A toy robot comes with a hand weapon that a child of three or older pushes into its fist and pulls out again. The fist is about 6.6 mm thick, with a 4.6 mm hole right through it, which widens from its middle to about 4.67 mm toward both ends and is chamfered there; the weapon must stay in at any angle without wearing loose quickly. It may weigh 5 g at most, since the arm's joints are sized for no more, and should have no sharp tip or edge. It lies loose in the carton, so a fall must not break it. One goes in each of 100,000 boxes a year.

Five grams is easily kept: the body is 50 mm long, up to 13 wide and 6 thick, and even solid it would be under 3 g in ABS. I core it out from below all the same, to about 1.5 mm at the sides, because a thick moulding sinks and cools slowly.

The grip is a 4.6 mm peg split by a 1.3 mm slit. Its shank is set 0.15 mm inward on each half and its tip 0.15 mm outward, so it bears only near the tip, 5.8 mm from its root. The halves work there as long soft springs, which hold in the fist without a hard press fit. A tapered end leads it into the hole.

The mould parts through the middle of the body and of the grip. Flats on the grip's sides and a slit in the direction of pull mean that no slide is needed. Five grooves in the head, three bands and a panel on the stock give it its look. The head's end corners are rounded to 1 mm.

CAD program (CadQuery, mm):

```python
"""Blaster. The hand weapon, cored out from below; its slit grip springs into the fist."""

import math
import cadquery as cq


def both(half):
    """An outline that is alike on both sides of its upright axis, from one half."""
    corners = [*half, *((-x, y) for x, y in reversed(half))]
    return cq.Sketch().polygon([*corners, corners[0]])


DRAFT = 1
SLIGHT = 0.6
PLAY = 0.1
CLEAR = 60  # a cut that goes right through
TIGHT = 0.15  # how far each half of the grip is set outward at its tip, and inward at its shank
GRIP_PEG = (4.6, -TIGHT, TIGHT, 3.6, 1.3)  # the blaster's bears only near its tip
BARB_LENGTH, BARB_LAND, BARB_RAMP = 2.4, 0.6, 1.1
BLASTER_HALF = 3  # half its thickness
BLASTER_HEAD = [(4.2, 50), (6.5, 46), (6.5, 33), (3.25, 29)]
BLASTER_GROOVES = [(0, (35, 47)), *((x, ends) for x in (-3.3, 3.3) for ends in ((34, 40), (42.4, 47.4)))]  # x of the middle, y of the ends
BLASTER_GROOVE = (2, 0.8, 1.2)  # width, radius of the corners, depth
BLASTER_SHANK = [(3.25, 30), (3.25, 5)]
BLASTER_FOOT = [(2, 10), (4.5, 6), (4.5, 0)]  # its shoulders run on into the shank
BLASTER_BANDS = (12, 16, 20)
BLASTER_BAND = (5, 2, 0.6)  # width, length, height
BLASTER_PANEL = (3.8, 6, 25.4)  # width, length, y of the middle
BLASTER_GRIP = (3.4, 5.8)  # y of its axis, length up to its land
BLASTER_ROOM = [  # head, shank and foot, which overlap
    [(3.4, 48.4), (5, 45.6), (5, 33.6), (0.775, 28.4)],
    [(1.75, 32), (1.75, 5)],
    [(0.5, 9.5), (3, 5.5), (3, 1.5)],
]


def slab(sketch, first, last):
    """A pad with draft both ways from the mould's parting."""
    lower = cq.Workplane("XY").placeSketch(sketch).extrude(first, taper=DRAFT)
    upper = cq.Workplane("XY").placeSketch(sketch).extrude(last, taper=DRAFT)
    return lower.union(upper)


def split_peg(length, peg):
    """A snap peg that stands on XY, slit along x, with a barb on each half."""
    diameter, spread, barb, width, slit = peg
    r, land, tip = diameter / 2, length + BARB_LAND, length + BARB_LENGTH
    grown = tip * math.tan(math.radians(SLIGHT))  # what the draft adds at the root
    near = slit / 2 - grown
    shank = cq.Workplane("XY", origin=(0, spread, 0)).circle(r).extrude(length)
    head = (
        cq.Workplane("XZ", origin=(0, barb, 0))
        .polyline([(0, length), (r, length), (r, land), (r - BARB_RAMP, tip), (0, tip)])
        .close()
        .revolve(360, (0, 0), (0, 1))
    )
    limits = (
        cq.Workplane("XY", origin=(0, (near + CLEAR) / 2, 0))
        .rect(width + 2 * grown, CLEAR - near)
        .extrude(tip, taper=SLIGHT)
    )
    half = shank.union(head).intersect(limits)
    return half.union(half.mirror("XZ"))


# head and stock
across_stock, along_stock, proud = BLASTER_BAND
blaster = slab(both(BLASTER_HEAD).vertices(">Y").fillet(1).reset(), -BLASTER_HALF, BLASTER_HALF)
blaster = blaster.union(slab(both(BLASTER_SHANK), -BLASTER_HALF, BLASTER_HALF - proud))
blaster = blaster.union(
    slab(both(BLASTER_FOOT).vertices("<Y").fillet(1).reset(), -BLASTER_HALF, BLASTER_HALF - proud)
)

# bands and panel
raised = cq.Workplane("XY", origin=(0, 0, BLASTER_HALF - 1))
for y in BLASTER_BANDS:
    blaster = blaster.union(raised.center(0, y).rect(across_stock, along_stock).extrude(1, taper=15))
panel_width, panel_length, y = BLASTER_PANEL
blaster = blaster.union(raised.center(0, y).rect(panel_width, panel_length).extrude(1, taper=15))

# grooves
width, radius, depth = BLASTER_GROOVE
for x, (low, high) in BLASTER_GROOVES:
    groove = cq.Sketch().rect(width, high - low).vertices().fillet(radius).reset()
    blaster = blaster.cut(
        cq.Workplane("XY", origin=(x, (low + high) / 2, BLASTER_HALF))
        .placeSketch(groove)
        .extrude(-depth, taper=10)
    )

# grip
y, length = BLASTER_GRIP
grip_plane = cq.Plane(origin=(BLASTER_FOOT[-1][0] - PLAY, y, 0), xDir=(0, 0, 1), normal=(1, 0, 0))
grip = split_peg(length, GRIP_PEG).val().moved(cq.Location(grip_plane))
blaster = blaster.union(cq.Workplane(obj=grip))

# room
room = cq.Workplane("XY")
for half in BLASTER_ROOM:
    room = room.union(
        cq.Workplane("XY", origin=(0, 0, -BLASTER_HALF))
        .placeSketch(both(half))
        .extrude(BLASTER_HALF + 0.4, taper=DRAFT)
    )
blaster = blaster.cut(room)

result = blaster
```
